One upright of a stacker's moving inner mast, on the far side. The fork carriage runs up and down inside it on two rollers. Datum: the rail's outward back face, its lower end and its fore-and-aft middle.

- Carriage rollers: 85.2 across and 18 wide, lying 15 to 33 mm from the back. They start 65 and 375 mm above the lower end and travel 1,510 mm.
- Loads: 8.2 kN on each roller, the upper forward and the lower rearward.
- A bronze plug beside each roller slides on the rail with up to 2 kN.
- The carriage's side plate passes 35 mm inside the back.
- Two flat bars welded on the back, flush with its edges over a depth of 110 mm, make a second track.
- A stud with a 24.8 mm root is welded in 50 mm up and 3.4 mm behind the middle.
- 300 a year.

Rollers that push both ways call for a channel, and rolled mast channel in S355 comes with its tracks ready. Sawing and one drilled hole finish it.

The section is 110 deep and 32 wide with 12 mm walls. That leaves an 86 mm track, so the rollers have 0.8 mm of play, and the mouth stays 3 mm clear of the carriage's side plate. The web's face lies 3 mm from the roller, and the plug slides on it.

The rollers' couple is 8.2 kN x 0.31 m = 2.5 kN m. With a section modulus of 45,300 mm³ this gives 56 MPa.

The length is 1,955 mm: at its highest the upper roller's rim reaches 1,928, and at its lowest the lower one stands 22 mm above the end. The stud's 25 mm hole goes through the web close to its middle, where bending is least.

The part in OpenSCAD (millimetres):

```openscad
// Far inner rail.

$fn = 96;

RAIL_DEPTH = 110;
RAIL_WALL = 12;
OUTER_Y = 24;
INNER_W = 32;
INNER_Y = 21;
INNER_Z = [70, 2025];
OUTER_TRACK = OUTER_Y + RAIL_DEPTH / 2;
INNER_TRACK = INNER_Y + RAIL_DEPTH / 2;
ROLLER_D = 85.2;
STUD_ROOT = 25;
ROLLER_LEAN = (RAIL_DEPTH - 2 * RAIL_WALL - ROLLER_D) / 2;  // the load leans each roller on one flange
LOW_ROLLER_Z = 120;
eps = 0.01;

// A mast rail's section: its back lies on x = 0, and it opens toward +x.
module channel(height) {
    difference() {
        translate([0, -RAIL_DEPTH / 2])
            square([height, RAIL_DEPTH]);
        translate([RAIL_WALL, RAIL_WALL - RAIL_DEPTH / 2])
            square([height - RAIL_WALL + eps, RAIL_DEPTH - 2 * RAIL_WALL]);
    }
}

difference() {
    linear_extrude(INNER_Z[1] - INNER_Z[0])
        channel(INNER_W);
    translate([-eps, OUTER_TRACK + ROLLER_LEAN - INNER_TRACK, LOW_ROLLER_Z - INNER_Z[0]])
        rotate([0, 90, 0])
            cylinder(d = STUD_ROOT, h = RAIL_WALL + 2 * eps);
}
```
